Design the last phalanx of a robotic finger, with its pad about 20 mm from the tip joint. Take the joint's axis as datum, x toward the back of the hand and y toward the tip. The middle phalanx offers a tongue 7 mm thick, bored to run on a 2 mm pin at (0, 0), and ends round it in a hollow of 9.4 mm radius centred at (0, 1.4). A link 3.5 mm thick, in the same plane as the tongue, bends the joint through 89° by a 2 mm pin at (-3.6, 3.4). A torsion spring, 4.8 mm across and 2.9 long, sits round the joint's axis from 3.9 mm off the tongue's middle plane; its 6 mm leg presses this part open. Its other leg, 10.4 mm long and at the coil's end next to the tongue, is held in the middle phalanx, and sweeps through this part's cheek as the joint bends. A 10 N push on the pad of a nearly straight finger makes the link pull with about 60 N. Eighty a year, for dry rooms.

A fork suits the job, because tongue and link share one plane: a slot 7.5 mm wide takes both with 0.25 mm a side at the tongue. Both 2 mm pins are pressed here, in holes reamed 0.03 mm under size, and turn in the neighbours.

The spring needs room on one side only. So the section is lopsided about the slot: one cheek is about 2.4 mm thick, the other about 5.7, with a 5.3 mm pocket for the coil, a slot for the leg that presses here and a shallow recess in which the other leg swings. The pins are pressed in flush with the floors of shallow counterbores.

The root is rounded to 6.8 mm radius and stays 1.2 mm clear of the middle phalanx's hollow at the nearest point. From there the body tapers over 24.7 mm to a rounded tip.

Nylon powder printing gives this tapered shape and its inner pockets without tooling, in a material tough enough for knocks.

The model, in build123d:

```python
"""Distal phalanx."""

import math
from collections import namedtuple
from build123d import *

PLAY = 0.25  # a side, between printed pieces that slide
PIN = 2.0
FIT = 0.03  # a pivot's holes are reamed so much under its pin where that is pressed in, and over it where it runs
CAP_HEAD = 4.2
LEAD_IN, EYE_LEAD_IN = 0.3, 0.15  # a pivot hole is printed with the second; the mouth that its pin enters is countersunk to the first
DISTAL = 24.7
SHORT_TIP = (-3.6, 3.4)  # on the distal phalanx
TONGUE_HALF = 3.5
FORK_HALF = TONGUE_HALF + PLAY
DISTAL_ROWS = [(-8, -6.9, 6.5, -6.2, 9.4, 0.8, 2.5), (-2, -7, 6.6, -6.2, 9.5, 0.8, 2.5), (3.5, -6.6, 6.4, -6.3, 9.7, 0.8, 2.8), (9, -5, 5.8, -6.3, 9.8, 0.8, 3),
               (15, -4.4, 4.9, -6, 9.6, 0.8, 3), (20.5, -4, 4, -5.6, 9.3, 0.8, 2.6), (26, -2.6, 3.1, -5, 8.7, 0.8, 2)]
DISTAL_FORK = 6.9
DISTAL_ROOT = 6.8
TIP_SEAT = 8.7
Coil = namedtuple("Coil", "wire mean turns pitch low fixed moving preload")  # low: the level of its first turn's underside; the legs' lengths; degrees
TIP_COIL = Coil(0.4, 4.4, 6, 0.42, 3.9, 10.4, 6, 75)


def outline(*corners):
    """A polygon; a third number rounds that corner."""
    with BuildSketch() as sketch:
        Polygon(*[c[:2] for c in corners], align=None)
        for c in corners:
            if len(c) > 2:
                fillet(sketch.vertices().sort_by_distance((c[0], c[1], 0))[0], c[2])
    return sketch.sketch


def rect(x0, x1, y0, y1, radius=0):
    r = (radius,) if radius else ()
    return outline((x0, y0, *r), (x1, y0, *r), (x1, y1, *r), (x0, y1, *r))


def discs(diameter, *centres):
    with BuildSketch() as sketch:
        with Locations(*[c[:2] for c in centres or [(0, 0)]]):
            Circle(diameter / 2)
    return sketch.sketch


def pad(sketch, start, end, on=Plane.XY, mode=Mode.ADD):
    extrude(on.offset(start).location * sketch, amount=abs(end - start), dir=on.z_dir * math.copysign(1, end - start), mode=mode)


def pocket(sketch, start, end, on=Plane.XY):
    pad(sketch, start, end, on, Mode.SUBTRACT)


def trim(sketch, start, end, on=Plane.XY):
    pad(sketch, start, end, on, Mode.INTERSECT)


def turn(*corners, on=Plane.XY, mode=Mode.ADD):
    """Revolves an outline of (radius, height) about the plane's normal."""
    revolve(on.location * Plane.XZ.location * outline(*corners), Axis(on.origin, on.z_dir), mode=mode)


def seat(diameter, mouth, floor, on=Plane.XY, lead=LEAD_IN):
    """A bore with a lead-in chamfer at its mouth."""
    r, inward = diameter / 2, math.copysign(lead, floor - mouth)
    turn((0, mouth), (r + lead, mouth), (r, mouth + inward), (r, floor), (0, floor), on=on, mode=Mode.SUBTRACT)


def sections(rows):
    """Rounded sections across y, for a loft."""
    return [Plane.XZ.offset(-y).location * outline((x0, z0, r0), (x1, z0, r1), (x1, z1, r1), (x0, z1, r0)) for y, x0, x1, z0, z1, r0, r1 in rows]


ACROSS = Plane(origin=(0, 0, 0), x_dir=(0, 0, -1), z_dir=(1, 0, 0))  # sketches seen from the back: x is -z, y is y


def coil_top(coil):
    return coil.low + coil.turns * coil.pitch + coil.wire


def coil_room(coil, mouth=FORK_HALF, on=Plane.XY):
    """Cuts the pocket of a torsion spring, and the slot that its moving leg presses on."""
    outer = coil.mean + coil.wire
    pocket(discs(outer + 0.5) + rect(outer / 2 - coil.wire - 0.7, outer / 2, 0, coil.moving + 0.5), mouth, coil_top(coil) + 0.15, on)


with BuildPart() as phalanx:
    loft(sections(DISTAL_ROWS))
    trim(discs(2 * DISTAL_ROOT) + outline((-DISTAL_ROOT, 0), (DISTAL_ROOT, 0), (9, 12), (2.6, DISTAL, 4), (-2.2, DISTAL, 2), (-9, 13)), -20, 20)
    trim(outline((-10.2, -9), (6.6, -9), (6.6, 12), (5.6, DISTAL + 0.1, 5.5), (-9.3, DISTAL + 0.1, 5.5), (-10.2, 12)), -20, 20, ACROSS)
    pocket(rect(-20, 20, -20, DISTAL_FORK), -FORK_HALF, FORK_HALF)
    coil_room(TIP_COIL)
    pocket(outline((2.5, 0.7), (5, -8), (-9, -8), (-9, -3), (0, -1)), FORK_HALF, TIP_COIL.low + TIP_COIL.wire + 0.3)  # the fixed leg swings here
    pocket(discs(CAP_HEAD, (0, 0), SHORT_TIP), TIP_SEAT, 20)
    for centre in (0, 0), SHORT_TIP:
        seat(PIN - FIT, TIP_SEAT, -20, Plane(origin=(*centre, 0)), EYE_LEAD_IN)

result = phalanx.part
```
